Front pressure hull of an underwater survey vehicle, five a year. Stations in mm forward of its aft face; heights from its axis.
- Dry inside; sea outside at 3.1 MPa.
- Outer line: one arc, 330 across at station 15 and 174.6 at the front face, station 585.
- Aft neighbour: a ring with a spigot 280 × 25, a 5.33 O-ring and eight M6 screws that slant inward at 20°.
- Front neighbour: a nose with a spigot 150 × 18 and four M5 screws on radius 80.5.
- Two fin cartridges at station 520, one a side, seated 92 from the axis: body 26, flange 48, three M4 on radius 18.5. Each brings 270 N, 107 outside its seat.
- Inside: a tray with corners at radius 129 up to station 297; motors reaching radius 112 at station 426.
- On top: a mast's saddle, from station 71 to 355, 204 wide and 5 thick, flush with the skin.
- Four fittings with 1/2-20 stems: stations 509 and 555 on top (both must be aimed), 347 and 395 underneath.
- A guard wire 3 thick, one foot of which stands upright, 6 deep, in the top at station 535, 34 to starboard.

The sea sets the wall: 3.1 × 165 / 7 = 73 MPa with 7 mm, in heat treated A356 that yields at 165.

At five a year a curved, closed body like this is a sand casting on one core. Turning it would start from a 143 kg billet. Only the two ends, the seats and the holes are machined.

The metal goes where neighbours bear:
- Both ends thicken inward for the sockets, whose 15° lead-ins open wider than the O-rings stand.
- The fin seats lie on cast bosses 58 across and 18 thick, deep enough for the cartridge's seal and its M4 threads.
- The saddle's bed is cast 5 deep. A pad inside brings the wall to 12 there, so 7 remains under the mast, which is welded in. Heat treatment and machining follow the weld, whose heat would otherwise soften the wall and warp the sockets.
- The two fittings that must be aimed get plain 13 mm holes and are drawn down by nuts inside. The other two are threaded.
- Each slanted thread starts on a spot face, so the drill doesn't wander.
- Two notches at the aft edge take a lever, because a large O-ring joint sticks.

The model, in build123d:

```python
"""Forward hull. Here x is the brief's station plus 105; y points to port, and z is the height from the axis."""

from collections import namedtuple
from math import cos, radians, sin, sqrt
from build123d import *

X, Y, Z = Vector(1, 0, 0), Vector(0, 1, 0), Vector(0, 0, 1)
HULL_R, HULL_ARC, FATTEST = 165, 2130, 120
WALL = 7  # 72 MPa at a depth of 305 m, in A356-T6 that yields at 165; it buckles at 8 MPa of sea pressure
TAIL_X = -470
RING_X = 105
NOSE_X = 690
MAIN_R = 140
MAIN_LONG = 25
END_R = 75
LEAD, HULL_LEAD = (0.8, 2.2), (1.3, 5)  # width and length of the lead-ins, 20 and 15 degrees; each opens wider than its O-ring stands
PRY_D, PRY_DEEP = 16, 3  # notches on top and underneath, for levering the large joints apart
JOINT_SCREWS = 8
JOINT_SLANT = 20
JOINT_HEAD_BACK = 9
JOINT_HEAD_DEEP = 6
JOINT_SPOT_D, JOINT_SPOT_DEEP = 8, 1.5  # each slanted thread starts on a spot face inside the joint
TAIL_SPIGOT = 16
NOSE_SPIGOT = 18
NOSE_BOLT_R = 80.5
WET_THREAD, WET_PITCH, WET_SPOT_D, WET_BOSS_D = 12.7, 1.27, 26, 40  # 1/2-20 UNF seats of the wet connectors
ELBOW_SEAT, CELL_SEAT = (614, 103), (660, 91)  # station and height of each seat
DEPTH_SEAT = (500, -127)
ALTIMETER_SEAT = (452, -135)
WET_BOSS = 14
CELL_BOSS = 18
WET_CLEAR = 13
CELL_PAD = (18, 20.5, 22)  # radii and height of the cell's boss, which keeps the hull's full wall round its spot face
SADDLE_THICK = 5
SADDLE_ROOT = 1.2
SADDLE = [(176, 0), (200, 60), (290, 102), (390, 72), (460, 0)]  # half of its outline, from above
WINDOW_THREAD = 36
WINDOW_PITCH = 1.5
WIRE_D = 3
GUARD_FEET = ((640, -34), (707, 14))
WIRE_SPOT_D = 6
WIRE_SPOT_DEEP = 1.5
PLANE_X, PLANE_SEAT, PLANE_ANGLE, PLANE_TRAVEL = 625, 92, 12, 25
RUDDER_X, RUDDER_SEAT, RUDDER_TRAVEL = -425, 82, 30
BOSS_D, BOSS_THICK = 58, 18
CARTRIDGE_R = 13
CARTRIDGE_FLANGE_R = 24
CARTRIDGE_BOLT_R = 18.5


def skin(x, under=0):
    """The hull's radius at a station, or that of a surface so far under it."""
    return HULL_R - HULL_ARC + sqrt((HULL_ARC - under) ** 2 - (x - FATTEST) ** 2)


def at(point, z_dir=Z, x_dir=None):
    z_dir = Vector(z_dir)
    return Location(Plane(Vector(point), x_dir=x_dir or (Y if abs(z_dir.Y) < 0.9 else X).cross(z_dir), z_dir=z_dir))


def radial(angle):
    """The way out from the hull's axis; 0 is port, 90 is up."""
    return Vector(0, cos(radians(angle)), sin(radians(angle)))


def around(count, first=0):
    return [first + 360 * k / count for k in range(count)]


def polar(r, angle):
    return Vector(r * cos(radians(angle)), r * sin(radians(angle)))


def outline(points, plane=Plane.XY):
    """A face through points; a third number is the radius of the arc that leads to its point, positive if it turns right."""
    edges = []
    for a, b in zip(points[-1:] + points[:-1], points):
        p, q = Vector(*a[:2]), Vector(*b[:2])
        if len(b) > 2:
            rise = abs(b[2]) - sqrt(b[2] ** 2 - (q - p).length ** 2 / 4)
            edges.append(Edge.make_three_point_arc(p, (p + q) / 2 + Z.cross(q - p).normalized() * (rise if b[2] > 0 else -rise), q))
        elif (q - p).length > 1e-6:
            edges.append(Edge.make_line(p, q))
    return Face(Wire(edges)).moved(plane.location)


def turn(profile, axis=Axis.X, mode=Mode.ADD):
    """Revolves a profile of (place along the axis, radius)."""
    revolve(outline(profile, Plane.XY if axis == Axis.X else Plane.ZX), axis, mode=mode)


def mouth(face, way, r, lead=LEAD, relief=0):
    """The lead-in of a sealing bore that runs from face along way; it begins behind the relief, in which the screw holes lie."""
    wide = r + lead[0]
    return [(face, wide + 0.4), (face + 0.4 * way, wide)] * bool(relief) + [(face + relief * way, wide), (face + (relief + lead[1]) * way, r)]


PITCH = {3: 0.5, 4: 0.7, 5: 0.8, 6: 1, 8: 1.25, 20: 1.5, WET_THREAD: WET_PITCH, WINDOW_THREAD: WINDOW_PITCH}
Bore = namedtuple("Bore", "at along d depth tap tap_depth sink ream pitch", defaults=(0, 0, 0, 0, 0))  # a drilled hole; along points into the work; pitch: if not the usual one


def tapped(point, along, size, long, through=False):
    core = round((size - PITCH[size]) * 20) / 20
    return Bore(Vector(point), Vector(along), core, long + PITCH[size] * (3 if through else 2.5), size, long + 2 * PITCH[size] * through)


def plain(point, along, d, depth, sink=0):
    return Bore(Vector(point), Vector(along), d, depth, sink=sink)


def drill(holes):
    """Cuts holes with their drill points, threads and countersinks."""
    tools = []
    for h in holes:
        r, top = (h.ream or h.d) / 2, (h.tap or h.ream or h.d) / 2
        lip = [(-1, h.sink / 2 + 1), (h.sink / 2 - top, top)] if h.sink else [(-1, top)]
        thread = [(h.tap_depth, top), (h.tap_depth, r)] if h.tap else []
        section = outline([(-1, 0), *lip, *thread, (h.depth, r), (h.depth + 0.6 * r, 0)], Plane.ZX)
        tools.append(Solid.revolve(section, 360, Axis.Z).moved(at(h.at, h.along)))
    add(tools, mode=Mode.SUBTRACT)


def spot_drill(holes, d):
    """Cuts holes in a slope, each from the floor of a spot face."""
    for h in holes:
        post(h.at, -h.along, d, d, Mode.SUBTRACT)
    drill(holes)


def post(point, way, d, long, mode=Mode.ADD):
    """A cylinder that stands on a point."""
    add(Solid.make_cylinder(d / 2, long).moved(at(point, way)), mode=mode)


CUT = Mode.SUBTRACT
Fin = namedtuple("Fin", "name x seat out inward angle travel")
FINS = [Fin("starboard plane", PLANE_X, PLANE_SEAT, -Y, -X, PLANE_ANGLE, PLANE_TRAVEL), Fin("port plane", PLANE_X, PLANE_SEAT, Y, -X, -PLANE_ANGLE, PLANE_TRAVEL),
        Fin("upper rudder", RUDDER_X, RUDDER_SEAT, Z, X, 0, RUDDER_TRAVEL), Fin("lower rudder", RUDDER_X, RUDDER_SEAT, -Z, X, 0, RUDDER_TRAVEL)]
PLANES = FINS[:2]
CARTRIDGE_BOLTS = [polar(CARTRIDGE_BOLT_R, a) for a in around(3)]


def seat(fin):
    return at(X * fin.x + fin.out * fin.seat, fin.out, fin.inward)


def spot(place, x=0, y=0, z=0):
    return (place * Pos(x, y, z)).position


def joint_screws(seam):
    """Where the head of each slanted screw bears, and the way it points."""
    x = seam - JOINT_HEAD_BACK
    return [(X * x + radial(a) * (skin(x) - JOINT_HEAD_DEEP), X * cos(radians(JOINT_SLANT)) - radial(a) * sin(radians(JOINT_SLANT))) for a in around(JOINT_SCREWS, 180 / JOINT_SCREWS)]


JOINT_GRIP = JOINT_HEAD_BACK / cos(radians(JOINT_SLANT))
NOSE_BOLTS = [radial(a) * NOSE_BOLT_R for a in around(4, 45)]
GUARD_HOLES = [Vector(x, y, sqrt(r * r - y * y)) for (x, y), r in zip(GUARD_FEET, (skin(GUARD_FEET[0][0]), 82))]
GUARD_DEEP = 6
GUARD_SEATS = [p - Z * WIRE_SPOT_DEEP for p in GUARD_HOLES]


def female_end(seam):
    return [(seam + MAIN_LONG + 2, MAIN_R), *mouth(seam, 1, MAIN_R, HULL_LEAD)[::-1]]


FORWARD_INSIDE = [(NOSE_X - NOSE_SPIGOT - 2, END_R), (642, skin(642, WALL)), (158, skin(158, WALL), WALL - HULL_ARC)]
FORWARD_HULL = [(RING_X, skin(RING_X)), (NOSE_X, skin(NOSE_X), HULL_ARC), *mouth(NOSE_X, -1, END_R, HULL_LEAD), *FORWARD_INSIDE, *female_end(RING_X)]


def hull_body(start, end, under=0):
    """The solid inside the skin, or inside a surface so far under it."""
    return Solid.revolve(outline([(start, 0), (start, skin(start, under)), (end, skin(end, under), HULL_ARC - under), (end, 0)]), 360, Axis.X)


def saddle_plan(grow, z):
    """The saddle's outline from above."""
    middle = Vector(300, 0)
    points = [Vector(x, y) for x, y in SADDLE] + [Vector(x, -y) for x, y in SADDLE[-2:0:-1]]
    return Face(Wire([Edge.make_spline([p + (p - middle).normalized() * grow + Z * z for p in points], periodic=True)]))


def saddle_patch(grow, under, over=None, draft=0):
    """What lies within the saddle's outline, outside one surface under the skin and inside another."""
    patch = Solid.make_loft([saddle_plan(grow - draft, 100).outer_wire(), saddle_plan(grow + draft, 180).outer_wire()], True).cut(hull_body(150, 490, under))
    return (patch if over is None else patch & hull_body(140, 500, over)).solid()


def bosses(fins, seats):
    """Cast pads inside the hull, for the fin cartridges and the wet connectors."""
    pads = [Solid.make_cone(BOSS_D / 2 - 1, BOSS_D / 2 + 1, 34).moved(seat(f) * Pos(0, 0, -BOSS_THICK)) for f in fins]
    pads += [Solid.make_cone(WET_BOSS_D / 2 - 2, WET_BOSS_D / 2 + 2, 20).moved(at((x, 0, z), Z * z) * Pos(0, 0, -WET_BOSS)) for x, z in seats]
    inside = hull_body(TAIL_X + TAIL_SPIGOT + 2, NOSE_X, WALL / 2)
    return [(pad & inside).solid() for pad in pads]


def forward_pads():
    guard = Solid.make_cone(8, 10, 20).moved(Pos(GUARD_HOLES[0] - Z * 14)) & hull_body(RING_X, NOSE_X, WALL / 2)
    cell = Solid.make_cone(*CELL_PAD).moved(Pos(CELL_SEAT[0], 0, CELL_SEAT[1] - CELL_BOSS)) & hull_body(RING_X, FORWARD_INSIDE[0][0], WALL / 2)
    return [*bosses(PLANES, [ELBOW_SEAT, DEPTH_SEAT, ALTIMETER_SEAT]), guard.solid(), cell.solid(), saddle_patch(12, WALL + SADDLE_THICK, WALL - 2)]


def saddle_bed():
    return saddle_patch(SADDLE_ROOT, SADDLE_THICK, draft=2)


def cartridge_holes(fin):
    return [tapped(spot(seat(fin), p.X, p.Y), -fin.out, 4, 12) for p in CARTRIDGE_BOLTS]


def wet_hole(place, long=15):
    x, z = place
    if place in (ELBOW_SEAT, CELL_SEAT):
        return plain((x, 0, z), -Z, WET_CLEAR, CELL_BOSS + 1)
    return tapped((x, 0, z), (Z * -z).normalized(), WET_THREAD, long, through=True)


FIN_SEAT = [(-BOSS_THICK - 2, 0), (-BOSS_THICK - 2, CARTRIDGE_R), (-0.7, CARTRIDGE_R), (0, CARTRIDGE_R + 0.7), (0, CARTRIDGE_FLANGE_R + 0.3), (25, CARTRIDGE_FLANGE_R + 0.3), (25, 0)]


def cut_seats(fins, seats):
    for fin in fins:
        add(Solid.revolve(outline(FIN_SEAT, Plane.ZX), 360, Axis.Z).moved(seat(fin)), mode=CUT)
        drill(cartridge_holes(fin))
    for x, z in seats:
        post((x, 0, z), Z * z, WET_SPOT_D, 15, CUT)
        drill([wet_hole((x, z))])


def joint_threads(seam):
    return [tapped(head + way * (JOINT_GRIP + JOINT_SPOT_DEEP), way, 6, 11) for head, way in joint_screws(seam)]


def cut_pry_notches(seam):
    for way in Z, -Z:
        post(X * seam + way * skin(seam), X, PRY_D, PRY_DEEP, CUT)


NOSE_THREADS = [tapped(X * NOSE_X + p, -X, 5, 12) for p in NOSE_BOLTS]
HULL_GUARD_HOLE, NOSE_GUARD_HOLE = (plain(p, -Z, WIRE_D + 0.1, GUARD_DEEP + 0.3) for p in GUARD_SEATS)

with BuildPart() as hull:
    turn(FORWARD_HULL)
    add(forward_pads())
    add(saddle_bed(), mode=CUT)
    cut_seats(PLANES, [ELBOW_SEAT, CELL_SEAT, DEPTH_SEAT, ALTIMETER_SEAT])
    cut_pry_notches(RING_X)
    spot_drill(joint_threads(RING_X), JOINT_SPOT_D)
    spot_drill([HULL_GUARD_HOLE], WIRE_SPOT_D)
    drill(NOSE_THREADS)

result = hull.part
```
